Design the guide that holds a suction pad's sliding post in a steel frame tube. A sheet lifter has six.

Distances run along the post from the tube's rear face; minus is toward the pad. The tube has a 4 mm wall with a 28 mm hole, and its inside ends at +46 mm, where a spring bears. The post is 19.9 mm across and runs in two bought bushes, 20 mm bore, 23 mm outside, 15 mm long. Set them as far apart as the room allows. With the pad out, the post's end is at +37 mm and the pad's plate at -19 mm. The plate must stop on this part after 7 mm of travel. A vertical pin, 8 mm across, crosses the post at +13 mm and should be steadied here.

The pad's load is 745 N downward at -44 mm. The joint to the tube is permanent. Indoors; 360 a year.

Since it joins an S355 tube for good, the guide is S355 too, turned from bar and welded in.

A 30 mm nose, 12 mm long, stays outside the tube. Its step seats against the tube's rear face and sets the depth without a gauge, and its front end at -12 mm stops the pad's plate after exactly 7 mm. The 27.8 mm body passes the 28 mm hole and runs to +36 mm, so the bushes cover the post almost to its end.

At 48 mm long, the guide holds the bushes with their centres 32 mm apart. The load at -44 mm then puts 1.7 kN on the front bush and 0.9 kN on the rear one. The 8.2 mm cross hole at +13 mm falls in the gap between them, so the pin bears in both walls and misses the bushes.

Welding pulls a thin sleeve out of round. The 23 mm bore is therefore reamed, and the pin's hole drilled, after welding.

CAD program (CadQuery, mm):

```python
"""Pad sleeve. Welded into the tube's back wall.
Drawn with y up and z into the tube, from the nose's front end: the tube's rear face is at z = 12.
The depths below count from the pad's lip, 50 mm before that face."""

import cadquery as cq

PAD_TRAVEL = 7
FLAT = 4
BACK = 50  # depth of the tubes' pad side
DISC_FRONT = 14
DISC_T = 13
DISC_BACK = DISC_FRONT + DISC_T
MOUNT_BACK = DISC_BACK + FLAT
PAD_BUSH_D = 23
SLEEVE_NOSE_D, SLEEVE_HOLE, SLEEVE_L = 30, 28, 48
SLEEVE_FRONT = MOUNT_BACK + PAD_TRAVEL  # the mount plate stops on it
CROSS_PIN_HOLE = 8.2
CROSS_PIN_DEPTH = 63

SLEEVE_D, SLEEVE_NOSE_L, SLEEVE_PIN = SLEEVE_HOLE - 0.2, BACK - SLEEVE_FRONT, CROSS_PIN_DEPTH - SLEEVE_FRONT

cross_hole = (
    cq.Workplane("XZ", origin=(0, 0, SLEEVE_PIN))
    .circle(CROSS_PIN_HOLE / 2)
    .extrude(SLEEVE_D / 2, both=True)
)

sleeve = (
    cq.Workplane("XY")
    .circle(SLEEVE_NOSE_D / 2)
    .extrude(SLEEVE_NOSE_L)
    .faces(">Z")
    .workplane()
    .circle(SLEEVE_D / 2)
    .extrude(SLEEVE_L - SLEEVE_NOSE_L)
    .faces(">Z")
    .edges()
    .chamfer(0.5)
    .faces(">Z")
    .workplane()
    .hole(PAD_BUSH_D)
    .faces("<Z")
    .edges(cq.selectors.RadiusNthSelector(0))
    .chamfer(0.5)
    .cut(cross_hole)
)

result = sleeve
```
